Two varistor blocks in a surge protector work in parallel, and one conductor must join their two outer faces and offer a contact for a thermal release joint. The blocks are each 35 wide, 42 high and 3.4 thick; with a plate between them and 0.1 for solder in every joint, the stack is 7.8 thick. On one side stands a 1.0 mm plastic web, 0.6 from the stack, with a window 5.8 wide and 14.2 high centred 11.2 to the side of the blocks' middle and 22.4 above their lower edge. A spring strip is soldered flush with the web's far face and must feel the varistors' heat quickly. There is room for 0.8 mm on the other side and 1.7 above. It carries 25 kA 10/350 impulses; 50,000 a year.

Heat and current take the same way here, so I make it one piece of copper with nothing joined between the varistor and the release contact. It is 0.6 strip, 31 wide, bent into a U over the top of the blocks, with 7.8 between its legs. The web side leaves exactly 0.6 for it.

The contact is embossed from the leg itself, 1.0 high, so that it comes through the window flush with the web's far face. Its flat top is 3.6 by 12 and its flanks slope at 45 degrees, which the copper can follow without tearing. Its foot of 5.6 by 14 clears the window by 0.1 all round.

Each leg has 18.6 mm² of copper. The lower edges stop 2.2 above the blocks' own edge. A progressive die makes it, and tin plate prepares it for both solders.

The model, in build123d:

```python
"""Outer electrode. It joins the outer faces of both varistors; its emboss is the release joint's contact.

z points up, and the blocks' lower edge is at z = 41.6; their middle is at y = 0, with the window toward +y. The web is on the +x side, its near face at x = 1.8.
"""

from cmath import phase
from math import cos
from build123d import *

DRAFT = 0.5
WEB_X = (1.8, 2.8)
MOV_T = 3.4
MOV_Z = (41.6, 83.6)
SOLDER = 0.1
OUTER_T = 0.6
OUTER_R = 0.5
CENTRE_T = 0.6
PLATE_Y = 15.5
PLATE_Z = (43.8, 81.4)
MOV_X = [WEB_X[0] - OUTER_T - SOLDER - MOV_T - n * (MOV_T + CENTRE_T + 2 * SOLDER) for n in (0, 1)]
OUTER_X, OUTER_TOP = MOV_X[1] - SOLDER - OUTER_T / 2, MOV_Z[1] + 1.1
OUTER_LINE = [(OUTER_X, PLATE_Z[0]), (OUTER_X, OUTER_TOP), (WEB_X[0] - OUTER_T / 2, OUTER_TOP), (WEB_X[0] - OUTER_T / 2, PLATE_Z[0])]
CONTACT_Y, CONTACT_Z, CONTACT_W, CONTACT_L, CONTACT_R, CONTACT_H = 11.2, 64, 3.6, 12, 0.5, WEB_X[1] - WEB_X[0]
PLANES = {"x": Plane.YZ, "y": Plane.XZ, "z": Plane.XY}


def rect(u, v, r=0):
    """A rectangle's corners; u and v are (from, to), or one number for both sides of the middle."""
    (u0, u1), (v0, v1) = (sorted(s) if isinstance(s, tuple) else (-s, s) for s in (u, v))
    return [(u0, v0, r), (u1, v0, r), (u1, v1, r), (u0, v1, r)]


def about(middle, half):
    return (middle - half, middle + half)


def pad(axis, start, end, outline, taper=DRAFT, mode=Mode.ADD):
    """Sketches corners (u, v, radius) across an axis and extrudes them from start to end, narrowing by the draft."""
    way = Vector(*(float(axis == a) for a in "xyz"))
    area = sum(a[0] * b[1] - a[1] * b[0] for a, b in zip(outline, outline[1:] + outline[:1]))
    with BuildSketch(Plane(way * start, PLANES[axis].x_dir, PLANES[axis].z_dir)) as sketch:
        Polygon(*[p[:2] for p in outline[::1 if area > 0 else -1]], align=None)  # anticlockwise, also when mirrored
        for u, v, r in (p for p in outline if p[2:] and p[2]):
            fillet(sketch.vertices().sort_by_distance((u, v, 0))[0], r)
    return extrude(sketch.sketch, amount=abs(end - start), dir=way * (end - start), taper=taper, mode=mode)


def cut(axis, start, end, outline, taper=DRAFT):
    return pad(axis, start, end, outline, taper, Mode.SUBTRACT)


def band(line, t, r):
    """The outline of a strip of thickness t that is bent along a centre line with the inner radius r."""
    points = [complex(*p) for p in line]
    ways = [(b - a) / abs(b - a) for a, b in zip(points, points[1:])]
    edges = {1: [], -1: []}
    for p, a, b in zip(points, ways[:1] + ways, ways + ways[-1:]):
        turn = round(phase(b / a), 9)
        for side in edges:
            q = p + side * 1j * (a + b) / abs(a + b) * t / 2 / cos(turn / 2)
            edges[side].append((q.real, q.imag, 0 if not turn else r if turn * side > 0 else r + t))
    return edges[1] + edges[-1][::-1]


foot = rect(about(CONTACT_Y, CONTACT_W / 2 + CONTACT_H), about(CONTACT_Z, CONTACT_L / 2 + CONTACT_H), CONTACT_R + CONTACT_H)
with BuildPart() as electrode:
    pad("y", -PLATE_Y, PLATE_Y, band(OUTER_LINE, OUTER_T, OUTER_R), 0)
    pad("x", *WEB_X, foot, 45)
    cut("x", WEB_X[0] - OUTER_T, WEB_X[1] - OUTER_T, foot, 45)

result = electrode.part
```
